A safety scanner sits at the front left corner of a driverless truck, as seen from in front of it. It needs a roof that also carries it. The datum is the skirt's round corner, of 95 mm radius, and heights are from the floor.

- The round joins two flat walls. The front one faces 8° outward from straight ahead, and the side one faces square to the left.
- M6 threads at 176 mm high sit 15 mm before the round on the front wall, and 22 mm after it on the side wall.
- The scanner's axis is 44 mm outside the round, on its 45° line. Its steel hood, 65 mm wide, reaches 37 mm past the axis and hangs from the roof with its top at 188 mm.
- The skirt is cut away behind the scanner up to 184 mm.
- The bumper reaches 96 mm out on the 45° line, and the roof must stay inside it.
- Scanner and hood weigh under 1 kg and must not turn when the truck crosses 5 mm steps.
- 200 a year.

Turning is the risk, as the scanner would then look the wrong way. The roof therefore has two tabs, folded down onto the two flat walls. Each takes one M6 screw, and since the walls stand at 82° to each other, neither screw can act as a pivot.

It is one piece of 4.8 mm S235, laser cut, bent twice to a 5 mm inside radius and coated. The screw holes lie only 3.9 mm below the bends, which would pull them out of shape, so they are drilled after bending. The steel hood can be welded straight to its underside.

Between the tabs, the plate's edge stays 9.8 mm off the skirt. Only the tabs touch, so an uneven round corner can't tilt the roof, and the bends have room. Outward, the plate runs 40 mm past the scanner's axis and is 84 mm wide there. This covers the hood on both sides and still lies inside the bumper's line.

The part in CadQuery (millimetres):

```python
"""Left guard. The origin is on the floor in the truck's middle plane, and the front faces -y; the round corner's centre is at x = -290, y = -118."""

import math
import cadquery as cq

T48 = 4.76
CLEAR = {3: 3.4, 4: 4.5, 5: 5.5, 6: 6.6, 8: 9, 10: 11, 12: 13}
FRONT_Y = -235
FRONT_R = 2000
FRONT_ARC = 8
CORNER_R = 95
HALF = 385
BUMPER_LUG_X = 288
GUARD_Z = 193
GUARD_SCREW_Z = 176
GUARD_SIDE_Y = -96
SCANNER_OUT = 44


def sin(a):
    return math.sin(math.radians(a))


def cos(a):
    return math.cos(math.radians(a))


def polar(r, a):
    return cq.Vector(r * cos(a), r * sin(a), 0)


def facing(at, way):
    """An upright plane through a point in plan; its y is the height."""
    return cq.Plane(origin=(at.x, at.y, 0), xDir=polar(1, way + 90), normal=polar(1, way))


def plan_points(inset=0):
    """The right half of the plan: end of the front arc, end of the flat, centre of the corner, end of the corner."""
    flat = (HALF - FRONT_R * sin(FRONT_ARC) - CORNER_R * (1 - sin(FRONT_ARC))) / cos(FRONT_ARC)
    a = cq.Vector(0, FRONT_Y + FRONT_R, 0) + polar(FRONT_R - inset, FRONT_ARC - 90)
    b = a + polar(flat, FRONT_ARC)
    centre = b + polar(CORNER_R - inset, FRONT_ARC + 90)
    return a, b, centre, centre + polar(CORNER_R - inset, 0)


def flat_wall(x):
    """The short flat between the skirt's front and its corner."""
    a = plan_points()[0]
    return facing(a + polar((x - a.x) / cos(FRONT_ARC), FRONT_ARC), FRONT_ARC - 90)


def corner_wall(out):
    return facing(plan_points()[2] + polar(CORNER_R + out, -45), -45)


def spot(plane, x, out):
    return plane.toWorldCoords((x, 0, out)).toTuple()[:2]


def folded(plane, t, r, reach, top, bottom):
    """Section of sheet bent to the inside radius r."""
    return (
        cq.Workplane(plane)
        .moveTo(reach, top)
        .lineTo(r + t, top)
        .tangentArcPoint((0, top - r - t), relative=False)
        .lineTo(0, bottom)
        .lineTo(t, bottom)
        .lineTo(t, top - r - t)
        .tangentArcPoint((r + t, top - t), relative=False)
        .lineTo(reach, top - t)
        .close()
    )


def make_right_guard():
    gap, under, tip = T48 + 5, GUARD_Z - T48, corner_wall(SCANNER_OUT)
    wall, side = flat_wall(BUMPER_LUG_X), facing(cq.Vector(HALF, GUARD_SIDE_Y, 0), 0)
    _, b, centre, c = plan_points(-gap)
    middle = centre + polar(CORNER_R + gap, (FRONT_ARC - 90) / 2)

    rounded = [
        (spot(wall, -28, 22), 5),
        (spot(tip, -42, 40), 6),
        (spot(tip, 42, 40), 6),
        (spot(side, 24, 21), 5),
    ]
    rim = [spot(wall, -28, 0), *[point for point, _ in rounded], spot(side, 24, 0), (centre.x, centre.y)]
    guard = cq.Workplane("XY", origin=(0, 0, under)).polyline(rim).close().extrude(T48)
    for (x, y), r in rounded:
        guard = guard.edges(cq.selectors.NearestToPointSelector((x, y, under + T48 / 2))).fillet(r)

    # clearance around the skirt
    skirt = (
        cq.Workplane("XY", origin=(0, 0, under - 1))
        .moveTo(b.x, b.y)
        .threePointArc((middle.x, middle.y), (c.x, c.y))
        .lineTo(*spot(side, 40, gap))
        .lineTo(*spot(side, 40, -20))
        .lineTo(centre.x, centre.y)
        .lineTo(*spot(wall, -40, -20))
        .lineTo(*spot(wall, -40, gap))
        .close()
        .extrude(T48 + 2)
    )
    guard = guard.cut(skirt)

    # screw tabs
    for plane, (z0, z1) in ((wall, (-14, 22)), (side, (-18, 18))):
        across = cq.Plane(origin=plane.origin - plane.xDir * z0, xDir=plane.zDir, normal=plane.xDir * -1)
        tab = folded(across, T48, 5, gap + 2, GUARD_Z, GUARD_SCREW_Z - 10).extrude(z1 - z0)
        screw = (
            cq.Workplane(plane)
            .workplane(offset=-1)
            .center(0, GUARD_SCREW_Z)
            .circle(CLEAR[6] / 2)
            .extrude(T48 + 1.5)
        )
        guard = guard.union(tab).cut(screw)
    return guard


result = make_right_guard().mirror("YZ")
```
